A cast hood covers a motor on a robot's turning column. Its front is open and faces a flat vertical wall of the column. The joint must keep out spatter and grinding dust.

Sizes, from the hood's bottom rim and centre line:
- front face 105 mm high, 131 mm wide at the foot and 126.5 mm at the top
- opening in it 112 mm wide and 98 mm high, open at the bottom
- gap to the wall with the hood in place: 3.5 mm
- an overhang of up to 1 mm at the face's edges does no harm

The hood is lowered 2 mm behind its final place and then pushed forward. Nothing may scrape the wall on the way down. There are no screws in this face, and the seal must stay on the hood when that is lifted off. The bottom rim has its own seal. 300 hoods a year.

With no screws in the face, the seal has to hold itself, so it is self-adhesive closed-cell foam stuck to the hood.

Thickness follows from the two gaps. In place there are 3.5 mm, and 5 mm foam is squeezed by 30 %. While the hood is lowered there are 5.5 mm, so the foam still clears the wall by 0.5 mm and isn't dragged off.

The shape is an upside-down U, since the bottom rim is sealed separately. It is 127 mm wide and 105 mm high outside, with legs 7.5 mm wide and a top strip of 7 mm, and its inside edge follows the opening. The hood's face narrows upward, so the straight legs overhang it by about 0.25 mm at the top, within what is allowed. A steel-rule die cuts the outline in one stroke.

The part in CadQuery (millimetres):

```python
"""Hood seal. x = 0 is the hood's centre line; y is the height above the robot's underside, and the hood's bottom rim lies at y = 247."""

import cadquery as cq

PANEL_SPACER = (5.3, 8, 2)
REAR_TOP = 245
HOOD_SIDE = ((46.5, 245), (223, 245), (221, 305, 12), (150, 352, 12), (46.5, 352))  # the cover of the J1 motor
HOOD_WIDE = 131
HOOD_RIM, HOOD_MOUTH, HOOD_SEAL = REAR_TOP + PANEL_SPACER[2], (112, 345), 5  # it stands on foam and spacers; width and top of its open front

half, top = HOOD_WIDE / 2 - 2, HOOD_SIDE[-1][1]
mouth_half, mouth_top = HOOD_MOUTH[0] / 2, HOOD_MOUTH[1]

result = (
    cq.Workplane("XY")
    .polyline([
        (-half, HOOD_RIM),
        (-mouth_half, HOOD_RIM),
        (-mouth_half, mouth_top),
        (mouth_half, mouth_top),
        (mouth_half, HOOD_RIM),
        (half, HOOD_RIM),
        (half, top),
        (-half, top),
    ])
    .close()
    .extrude(HOOD_SEAL)
)
```
